- A trim ring round the mouth of a black, ball-shaped light port on a toy robot's chest. It also keeps the port's clear dome in.
- Datum: the ball's centre; heights run along the port's axis.
- The ball has a radius of 30.5 mm and is cut off flat at height 22.8.
- The dome's flange, 40.4 mm across and 0.9 thick, lies on that flat. The dome's body is faceted: it is at most 37.3 mm across where it leaves the flange, and narrows as it stands out through the ring.
- Load: a child may pull the dome or the ring with 90 N.
- It should look like a piece of machinery, mostly on the upper side, which shows.
- Indoor use; 100,000 a year.

The ring must sit on a ball, let the dome through and trap its flange. I mould it in ABS, with the mould opening along the port's axis.

Its underside follows the ball at 30.5 mm radius and its outside lies 1.3 mm above that. The bore is 38.6 mm, which clears the dome's body by at least 0.6 mm all round. A rebate of 40.7 mm takes the flange with about 0.05 mm for glue above it, and leaves a lip 0.7 to 1.6 mm thick over it.

Outside the rebate the ring runs to about 23 mm radius and is bonded to the ball. Seen along the axis that seat is π × (22.9² − 20.35²) = 346 mm², so a 90 N pull asks only 0.26 MPa of the glue.

Three teeth on the upper side reach out to 25.7 mm, the middle one wider, for the look of a cogged rim. They add to the glued area as well.

The part in FreeCAD (millimetres):

```python
"""Arch."""

import math
import FreeCAD as App
import Part
from FreeCAD import Vector


def tan(angle):
    return math.tan(math.radians(angle))


def polar(radius, angle):
    return radius * math.cos(math.radians(angle)), radius * math.sin(math.radians(angle))


DRAFT = 1
GLUE = 0.05  # bond line
BALL_R = 30.5
COLLAR_AT = 11
PORT_R = 19.3
ARCH_R, ARCH_TOOTH_R, ARCH_THICK = 22.9, 25.7, 1.3
ARCH_TEETH = [(36, 9), (90, 12), (144, 9)]  # middle and half width, degrees
DOME_FLANGE_D, DOME_FLANGE_T = 40.4, 0.9  # trapped between ball and ring


def contour(outline, grow=0, height=0):
    """The counter-clockwise outline as a wire at that height, set out by grow."""
    spots = [Vector(x, y, height) for x, y in outline]
    corners = []
    for k, spot in enumerate(spots):
        come = (spot - spots[k - 1]).normalize()
        go = (spots[(k + 1) % len(spots)] - spot).normalize()
        corners.append(spot + (come + go).cross(Vector(0, 0, 1)) * (grow / (1 + come.dot(go))))
    return Part.makePolygon(corners + corners[:1])


def prism(outline, start, end, draft=DRAFT):
    """The outline, true at height start, drawn to height end and narrowing by the draft."""
    return Part.makeLoft([contour(outline, 0, start), contour(outline, -abs(end - start) * tan(draft), end)], True, True)


def ball(radius):
    """Its poles and seam lie below the ring."""
    sphere = Part.makeSphere(radius)
    sphere.rotate(Vector(0, 0, 0), Vector(0, 1, 0), 90)
    return sphere


def port_mouth():
    return math.sqrt(BALL_R**2 - (PORT_R + 1) ** 2)


def dome_rebate():
    return Part.makeCylinder((DOME_FLANGE_D + 0.3) / 2, 1 + DOME_FLANGE_T + GLUE, Vector(0, 0, port_mouth() - 1))


def make_arch():
    height = BALL_R / 2
    arch = Part.makeCone(ARCH_R + 0.1, ARCH_R + 0.1 - height * tan(DRAFT), height, Vector(0, 0, COLLAR_AT + 4))
    teeth = []
    for middle, half in ARCH_TEETH:
        teeth.append(prism([polar(ARCH_R - 1, middle - half - 3), polar(ARCH_TOOTH_R, middle - half),
                            polar(ARCH_TOOTH_R, middle + half), polar(ARCH_R - 1, middle + half + 3)],
                           COLLAR_AT + 4, BALL_R))
    arch = arch.multiFuse(teeth).removeSplitter()
    arch = arch.common(ball(BALL_R + ARCH_THICK))

    above_mouth = Part.makeBox(100, 100, 50, Vector(-50, -50, port_mouth()))
    port = Part.makeCylinder(PORT_R, BALL_R + 2 - (port_mouth() - 1), Vector(0, 0, port_mouth() - 1))
    for tool in (ball(BALL_R).cut(above_mouth), port, dome_rebate()):
        arch = arch.cut(tool)
    return arch.removeSplitter()


result = make_arch()
Part.show(result)
```
